A hand-worked dispenser needs the barrel in which a PTFE piston, 60 mm long, rises 100 mm from a flat floor to draw 10 mL; the piston's sealing land is 11.38 mm across and must run 0.08 mm tight. Measured from that floor, the barrel's lower end is pressed into a PTFE block's bore, 14.7 mm across and 25 mm deep, a guard tube round the rest narrows to a 15.3 mm bore at 159.5 mm, and a 12 x 2 mm rubber ring on the barrel's top end is squeezed to 1.5 mm under a ceiling at 161.5 mm. The piston is pressed with up to 20 N and drawn out upwards for cleaning, the liquids are water, ethanol, bleach and hydrochloric acid at 15 to 40 °C, steam at 121 °C follows when empty, and 20,000 barrels are needed a year.

The piston needs an even squeeze of 0.08 mm, in acid and after steam, so the barrel is borosilicate glass, which neither creeps nor corrodes here. It is cut from drawn tube, annealed, and honed to 11.3 mm. That is 100.3 mm², so 100 mm sweeps 10.03 mL.

The length of 160 mm is the stroke plus the piston, which therefore stays inside at full lift. A press of 20 N makes 0.2 MPa, and even the 1.45 mm wall at the foot sees only 0.2 x 5.65 / 1.45 = 0.8 MPa.

The lower 25 mm is ground to 14.8 mm, 0.1 mm tight in the block. Its tip narrows to 14.2 mm to enter the bore, and a 6 mm run-out to the 15 mm outside leaves no step where a crack could start.

The mouth opens to 12.6 mm over 3 mm, so the land enters without being shaved. The flat rim left, 1.2 mm wide, lies under the rubber ring's 14 mm centre line.

The part in OpenSCAD (millimetres):

```openscad
// Cylinder.

$fn = 96;

BOTTLE_H = 227.5;
ADAPTER_DEPTH = 23;
ADAPTER_H = 25.5;
ADAPTER_NECK_H = 12.5;
RING_H = 15.5;
RING_DEPTH = 13;
BLOCK_H = 54;
FLOOR_H = 29;
BORE = 11.3;
STROKE = 100;
GLASS_D = 15;
GLASS_MOUTH = 12.6;
GLASS_MOUTH_L = 3;
GLASS_SEAT_D = 14.8;
GLASS_SEAT_L = BLOCK_H - FLOOR_H;
GLASS_LEAD = 0.3;
GLASS_RUN_OUT = 6;
GLASS_PROUD = 0.5;
GUARD_FOOT_H = 2.5;
STOP_DEPTH = 7;
FULL_MARK = 13.5;
SHELF_H = 6;
ADAPTER_Z = BOTTLE_H - ADAPTER_DEPTH;
BLOCK_Z = ADAPTER_Z + ADAPTER_H + ADAPTER_NECK_H;
FLOOR_Z = BLOCK_Z + FLOOR_H;
GUARD_Z = BLOCK_Z + BLOCK_H;
RING_Z = GUARD_Z + GUARD_FOOT_H - RING_DEPTH;
SLEEVE_Z = RING_Z + RING_H + 3;
STOP_Z = SLEEVE_Z + FULL_MARK + SHELF_H + STROKE;
GUARD_L = STOP_Z + STOP_DEPTH - GUARD_Z;
GLASS_L = GUARD_Z + GUARD_L + GLASS_PROUD - FLOOR_Z;

// The ground end of the glass: a lead-in, the press fit, and a run-out with no step.
function glass_seat(seat = GLASS_SEAT_D / 2) = [
    [seat - GLASS_LEAD, 0],
    [seat, 3 * GLASS_LEAD],
    [seat, GLASS_SEAT_L],
    [GLASS_D / 2, GLASS_SEAT_L + GLASS_RUN_OUT]
];

module cylinder_glass() {
    rotate_extrude()
        polygon(concat(
            [[BORE / 2, 0]],
            glass_seat(),
            [
                [GLASS_D / 2, GLASS_L],
                [GLASS_MOUTH / 2, GLASS_L],
                [BORE / 2, GLASS_L - GLASS_MOUTH_L]
            ]
        ));
}

cylinder_glass();
```
